Each end of a conveyor roller on a parcel robot needs a hub that carries the roller's aluminium tube on a ball bearing, and keeps sack fibres and dust away from it. Measured outward from the bottom of the tube's end seat, which is 58 mm in diameter and 16 deep, the bearing (15 × 32 × 9 mm) occupies the first 9 mm, and the fixed shaft runs on outward at 15 mm diameter. The roller turns at about 270 rpm either way under a belt pull of some 2300 N, shared by its two hubs, while loads of 50 kg pass over it; 2000 hubs are wanted a year.

A roller runs true only if the hub's outside and its bearing seat share one axis. Both are therefore turned in one chucking from 6061 bar, and the hub is then parted off. Being aluminium like the tube, it keeps its press fit as the temperature changes.

The outside is 58.06 mm, a press of 0.06 mm in the tube, and the 16 mm length ends flush with it. The bearing enters from the inner end into a seat 9 mm deep and 0.01 mm under its size. It stops on a shoulder 2.5 mm wide that touches only the outer ring; a 27 mm relief, 1 mm deep, clears the rest.

Beyond that the hub closes to a 16 mm bore, 6 mm long. This leaves 0.5 mm round the fixed shaft: a gap seal that keeps out fibres without rubbing. A 0.5 mm chamfer at the inner end leads both presses in.

CAD program (build123d, mm):

```python
"""Idler hub. The bearing goes in at z = 0; the far end closes round the shaft as a gap seal."""

from build123d import *

IDLER_SEAT_D = 58
IDLER_HUB_L = 16
IDLER_PRESS = 0.06
HUB_GAP_D = 16
HUB_RELIEF_D = 27
BEARING_OD, BEARING_W, SEAT_PRESS = 32, 9, 0.01  # 6002-2RS with C4 clearance, 18 to 33 um, of which seat and hub take 14
ON = (Align.CENTER, Align.CENTER, Align.MIN)

with BuildPart() as hub:
    Cylinder((IDLER_SEAT_D + IDLER_PRESS) / 2, IDLER_HUB_L, align=ON)
    Hole(HUB_GAP_D / 2)
    Hole(HUB_RELIEF_D / 2, BEARING_W + 1)
    Hole((BEARING_OD - SEAT_PRESS) / 2, BEARING_W)
    chamfer(hub.edges().group_by(Axis.Z)[0], 0.5)

result = hub.part
```
